Two process gases and vent air must each pass a valve and leave by one pipe to a vacuum chamber. This block holds the valves. Points are (x,y) from the machine's centre line and the valves' axis; z is from the block's underside.

- Three solenoid operators stand on top at x 93, 123 and 153, y 0: M16x1 thread 6 mm long, O-ring 16x1.5. Their rubber tip, 6 mm across, closes 9 mm below the mounting face and lifts 1.5 mm.
- Rear face at y 22, all at z 12.7, for taped R 1/8 fittings: air in at x 93, gases in at x 123 and 153, outlet at x 55.
- Fixed from below by M4 screws at (108,12) and (138,12).
- Supplies at 1 bar, outlet under vacuum. Supply pressure must not push a shut valve open.
- Venting: 2.2 litres in 20 s.
- Oxygen service.
- 150 a year.

Three valves in one block share a single outlet channel, which saves pipes and joints. The block is 6061, milled from square bar to 128 x 36 x 32 mm and cleaned for oxygen.

Each supply enters from the rear through a 3 mm hole and rises through a 2.5 mm hole into the pocket beside the seat. It leaves through the seat's 2 mm orifice into the channel below. The supply thus surrounds the tip while vacuum lies under it, so the pressure difference holds a shut valve closed.

The orifice has 3.1 mm² and passes about 0.6 l/s of air at first, so 2.2 litres need well under 20 s.

The channel is 8 mm across and lies 2.5 mm in front of the valves' axis. This leaves 2.5 mm of metal between it and the supply holes, while the orifices still open into it. It is drilled from both ends, and pipe threads there take plugs.

Each seat is a raised 5 mm land, 1 mm high, which gives the rubber tip a narrow ring to seal on.

The model, in build123d:

```python
"""Manifold."""

from build123d import *

UP, DOWN, FRONT, BACK, LEFT, RIGHT = (0, 0, 1), (0, 0, -1), (0, -1, 0), (0, 1, 0), (-1, 0, 0), (1, 0, 0)
CUT = Mode.SUBTRACT
PITCH = {3: 0.5, 4: 0.7, 5: 0.8, 6: 1}
CORE_RUN = 2.5  # pitches of core hole beyond a blind thread
PIPE_D = 9.73
PIPE_CORE = 8.8
PIPE_TAP = 8
PIPE_DEPTH = 10
PORT_X = 55
THIN_GROOVE = 1.15
GAS_X, VENT_X = (123, 153), 93
STATION_X = (*GAS_X, VENT_X)
MFC_AXIS = 12.7
MANIFOLD_FRONT, MANIFOLD_BACK, MANIFOLD_H, MANIFOLD_X = -14, 22, 32, (PORT_X - 15, GAS_X[1] + 15)
GALLERY_Y = -2.5
GALLERY_D = 8
ORIFICE = 2
ORIFICE_Z = 23
PILOT_THREAD, PILOT_PITCH, PILOT_TAP, PILOT_RECESS, PILOT_SEAT, PILOT_SEAT_H = 16, 1, 7, 20, 5, 1
SUPPLY_D, RISER_D, RISER_Y, OUTFLOW_D = 3, 2.5, 5.5, 4.5
SUPPLY_L = MANIFOLD_BACK - RISER_Y + SUPPLY_D / 2
MANIFOLD_FEET, MANIFOLD_TAP = [(108, 12), (138, 12)], 8


def facing(point, way=UP, across=None):
    return Plane(origin=point, z_dir=way, x_dir=across or (BACK if way[0] else RIGHT))


def at(point, way=UP, across=None):
    """The place of a piece whose own z axis points along way."""
    return Location(facing(point, way, across))


def block(xs, ys, zs, mode=Mode.ADD):
    with Locations((min(xs), min(ys), min(zs))):
        Box(*(abs(b - a) for a, b in (xs, ys, zs)), align=Align.MIN, mode=mode)


def rods(d, starts, way, length, mode=Mode.ADD):
    with Locations(*[at(p, way) for p in starts]):
        Cylinder(d / 2, length, align=(Align.CENTER, Align.CENTER, Align.MIN), mode=mode)


def drill(d, starts, way, depth):
    rods(d, starts, way, depth, CUT)


def tap(d, starts, way, depth):
    """Blind metric threads with their deeper core holes."""
    drill(d - PITCH[d], starts, way, depth + CORE_RUN * PITCH[d])
    drill(d, starts, way, depth)


def pipe_port(starts, way):
    drill(PIPE_CORE, starts, way, PIPE_DEPTH)
    drill(PIPE_D, starts, way, PIPE_TAP)


left, right = MANIFOLD_X
stations, floor = [(x, 0, MANIFOLD_H) for x in STATION_X], ORIFICE_Z - PILOT_SEAT_H
with BuildPart() as manifold:
    block(MANIFOLD_X, (MANIFOLD_FRONT, MANIFOLD_BACK), (0, MANIFOLD_H))
    drill(PILOT_THREAD - PILOT_PITCH, stations, DOWN, MANIFOLD_H - floor)
    drill(PILOT_THREAD, stations, DOWN, PILOT_TAP)  # M16 x 1, for the solenoids
    drill(PILOT_RECESS, stations, DOWN, THIN_GROOVE)  # their O-rings
    rods(PILOT_SEAT, [(x, 0, floor) for x in STATION_X], UP, PILOT_SEAT_H)
    pipe_port([(x, MANIFOLD_BACK, MFC_AXIS) for x in (*STATION_X, PORT_X)], FRONT)
    drill(SUPPLY_D, [(x, MANIFOLD_BACK, MFC_AXIS) for x in STATION_X], FRONT, SUPPLY_L)
    drill(RISER_D, [(x, RISER_Y, MFC_AXIS) for x in STATION_X], UP, ORIFICE_Z - MFC_AXIS)  # up beside the seat
    drill(ORIFICE, [(x, 0, MFC_AXIS) for x in STATION_X], UP, ORIFICE_Z - MFC_AXIS)
    drill(GALLERY_D, [(left, GALLERY_Y, MFC_AXIS)], RIGHT, right - left)  # drilled from both ends and plugged
    pipe_port([(left, GALLERY_Y, MFC_AXIS)], RIGHT)
    pipe_port([(right, GALLERY_Y, MFC_AXIS)], LEFT)
    drill(OUTFLOW_D, [(PORT_X, MANIFOLD_BACK, MFC_AXIS)], FRONT, MANIFOLD_BACK - GALLERY_Y)
    tap(4, [(x, y, 0) for x, y in MANIFOLD_FEET], UP, MANIFOLD_TAP)

result = manifold.part
```
